Three motor wires lie side by side on top of each arm of a drone, and propeller wash and gravel will chafe them. Cover them.

Distances are along the arm from the drone's centre, heights from the arm's top. Each wire is 1.7 mm thick; they lie 1.85 mm apart, centre to centre. From 55 mm outward their centres are 1 mm high. Further in they climb, to 2.5 mm at 45.8 mm, where they rise 0.4 mm for each millimetre inward, on their way over a frame plate that ends at 40.5 mm. A shrink sleeve takes over at 101 mm.

The arm is flat and tapers from 13.8 mm wide at 45 mm to 10.8 mm at 100 mm. It must not be drilled, and the cover has to come off for repairs. With four arms to a drone, 20,000 covers are needed a year.

The cover is a thin channel, open below and at both ends, moulded in polycarbonate, which takes stones without cracking. It is held by adhesive tape under its feet, so the arm needs no holes and the cover peels off.

It runs from 45 to 100.5 mm and narrows from 11.6 to 10.4 mm, staying within the arm's edges. Over most of its length it is 3.2 mm high with a 1.05 mm roof. That leaves 2.15 mm inside for wires whose tops are at 1.85 mm. Toward the inner end it rises to 5.1 mm, because the wires climb there. At 45 mm the sloping wires' tops are at about 3.74 mm and the roof's underside is at 4.05 mm, which leaves a gap of about 0.3 mm. An end only 4.7 mm high would have its underside at 3.65 mm, about 0.1 mm too low, and its edge would press on the wires and chafe them.

The sides lean in by 1.2 mm. They shed stones, and the moulding drops off its core without further draft. Inside corners under the roof have a radius of 0.6 mm, which spares the plastic a sharp notch. The feet are only 1.1 mm wide, so the tape's hold must be tested.

CAD program (FreeCAD, mm):

```python
"""Arm cover."""

import math
import FreeCAD as App
import Part
from FreeCAD import Vector

COVER_ROWS, COVER_WALL, COVER_LEAN = [(45, 5.8, 5.1), (56, 5.7, 3.2), (100.5, 5.2, 3.2)], 1.05, 1.2  # the first row clears the climbing wires
COVER_FILLET = 0.6  # inside
COVER_DROP = 0.1  # the share by which the sides run on below z = 0, where they are trimmed flat


def cover_sections(wall=0):
    """The cover's outside, or with a wall the room for the three phase wires, rounded under the roof."""
    wires = []
    for x, half, high in COVER_ROWS:
        foot, crown, top = half - wall * 1.08, half - COVER_LEAN - wall * 0.75, high - wall
        corner = Vector(x, crown, top)
        side_end = roof_end = corner
        if wall:
            down = Vector(0, foot - crown, -top).normalize()
            inward = Vector(0, -1, 0)
            angle = down.getAngle(inward) / 2
            reach = COVER_FILLET / math.tan(angle)
            side_end = corner + down * reach
            roof_end = corner + inward * reach
            middle = corner + (down + inward).normalize() * (COVER_FILLET / math.sin(angle) - COVER_FILLET)
        low = side_end + (Vector(x, foot, 0) - side_end) * (1 + COVER_DROP)

        def other(p):
            """The same point on the -y side."""
            return Vector(p.x, -p.y, p.z)

        curves = [Part.LineSegment(other(low), low), Part.LineSegment(low, side_end)]
        if wall:
            curves.append(Part.Arc(side_end, middle, roof_end))
        curves.append(Part.LineSegment(roof_end, other(roof_end)))
        if wall:
            curves.append(Part.Arc(other(roof_end), other(middle), other(side_end)))
        curves.append(Part.LineSegment(other(side_end), other(low)))
        wires.append(Part.Wire([c.toShape() for c in curves]))
    return wires


cover = Part.makeLoft(cover_sections(), True, True)
cover = cover.cut(Part.makeBox(60, 20, 5, Vector(43, -10, -5)))
cover = cover.cut(Part.makeLoft(cover_sections(COVER_WALL), True, True))

result = cover
Part.show(result)
```
